At the top of a thin mast on a drone sits a disc-shaped satellite receiver. This piece joins the two.

- Receiver: 62 mm across, 16 mm high, 49 g, with a flat plastic underside and no screw holes. It holds a compass, so nothing magnetic may be near.
- Its cable, 3.8 mm thick, leaves the underside 23 mm from the axis and must stay free.
- Mast: 5 mm solid aluminium rod, coming up on the axis from below.
- Load: 25 N sideways on the receiver, 8 mm above its underside, besides rotor vibration.
- Any mass up here makes the mast sway more.
- Rain and sun. 4,000 a year.

With no screw holes in the receiver, it has to be bonded, so the piece needs a broad flat face. I make that face 32 mm across. It gives 800 mm² for the adhesive, and its edge stays about 5 mm clear of the cable. A sideways push of 25 N at 8 mm puts only 0.2 N m on the bond.

Steel would disturb the compass. Aluminium 6061 doesn't, and it is light and turns well. The shape is round throughout, so it is turned in one go and anodised.

The rod goes into a 5.1 mm blind bore from below, 12 mm deep, and is bonded too. As the bore stops short of the top, the face stays whole and water can't reach the joint from above.

The height is 16 mm, just enough for that bore. Under the 3 mm rim the body tapers quickly to an 11 mm neck, because metal out at the rim would only add mass at the top of a swaying mast.

The part in FreeCAD (millimetres):

```python
"""Mast cup."""

import FreeCAD as App
import Part
from FreeCAD import Vector

UP = Vector(0, 0, 1)
MAST_D = 5
FOOT_NECK_D = 11
CUP_D = 32
CUP_H = 16
CUP_SOCKET = 12


def hole(at, along, d, depth):
    """A drilled hole, depth to the end of its full diameter."""
    bore = Part.makeCylinder(d / 2, depth, at, along)
    tip = Part.makeCone(d / 2, 0, 0.3 * d, at + along * depth, along)
    return bore.fuse(tip)


def spun(profile):
    """Revolves a closed profile of (diameter, length along the axis)."""
    points = [Vector(d / 2, 0, s) for d, s in profile]
    face = Part.Face(Part.makePolygon(points + points[:1]))
    return face.revolve(Vector(0, 0, 0), UP, 360)


CUP_PROFILE = [(FOOT_NECK_D - 3, -CUP_H), (FOOT_NECK_D, -10), (CUP_D - 4, -5), (CUP_D, -3), (CUP_D, 0)]
profile = [(0, -CUP_H), *CUP_PROFILE, (0, 0)]

piece = spun(profile)
piece = piece.cut(hole(Vector(0, 0, -CUP_H), UP, MAST_D + 0.1, CUP_SOCKET))

result = piece.removeSplitter()
Part.show(result)
```
